A battery-powered roughness tester needs a stand for checking its calibration, which holds a certified glass specimen of 41 x 41 x 6 mm in front of it, face up and level with the tester's sole. The tester weighs 380 g and its flat sole is 143 mm long and 46 mm wide; its stylus starts 27 mm ahead of the sole's front edge and traces 17.5 mm back towards it, and a hand may press 30 N on its rear. Tester, stand and specimen (25 g) may weigh 500 g together, the workshop is dry at 5 to 40 °C, and 1,200 stands are needed a year.

Tester and specimen leave 500 - 380 - 25 = 95 g for the stand. A solid ABS block of 200 x 58 x 12 mm with a pocket would weigh about 135 g, so I mould a shell with 2 mm walls, open below, at about 40 g.

The pocket is 6 mm deep, which brings the glass level with the top that carries the tester. It leaves 0.2 mm a side at its floor and widens upwards by 1 degree, to release from the mould. It lies about 6 mm from one end, so some 150 mm of flat top remains for the 143 mm sole.

Ribs 6 mm deep run both ways under the top and stiffen it against the hand's 30 N. They are 1.2 mm thick, thinner than the wall, to avoid sink marks above them. They end 4 mm above the table, so the stand rests on its rim.

The part in CadQuery (millimetres):

```python
"""Stand. The origin is the middle of its underside, with x towards the tester's rear and z up.

STAND_X and POCKET_X are the middles of stand and pocket, from a point 8 mm ahead of the sole's front edge.
"""

import cadquery as cq

WALL = 2
DRAFT = 1
PLAY = 0.2
STAND_X, STAND = 59, (200, 58, 12)
POCKET_X, SPECIMEN = -14, (41, 41, 6)  # ISO 5436-1 specimen; its grooves, microns deep, are not drawn


def stand_form(inset):
    """The stand, solid, with the specimen's pocket."""
    outline = (
        cq.Sketch()
        .rect(STAND[0] - 2 * inset, STAND[1] - 2 * inset)
        .vertices()
        .fillet(3.5 - inset)
    )
    opening = (
        cq.Sketch()
        .rect(SPECIMEN[0] + 2 * (PLAY + inset), SPECIMEN[1] + 2 * (PLAY + inset))
        .vertices()
        .fillet(0.5 + inset)
    )
    pocket = (
        cq.Workplane("XY", origin=(POCKET_X - STAND_X, 0, STAND[2] - SPECIMEN[2] - inset))
        .placeSketch(opening)
        .extrude(STAND[2], taper=-DRAFT)
    )
    return (
        cq.Workplane("XY")
        .placeSketch(outline)
        .extrude(STAND[2] - inset, taper=DRAFT)
        .faces(">Z")
        .edges()
        .fillet(1.5 - inset / 2)
        .cut(pocket)
    )


stand = stand_form(0).cut(stand_form(WALL))
for size, places in (((1.2, STAND[1] - WALL), [(x, 0) for x in (-20, 20, 60)]), ((150, 1.2), [(24, 9), (24, -9)])):  # ribs
    ribs = (
        cq.Workplane("XY", origin=(0, 0, STAND[2] - WALL))
        .pushPoints(places)
        .rect(*size)
        .extrude(-6, taper=0.6)
    )
    stand = stand.union(ribs)

result = stand
```
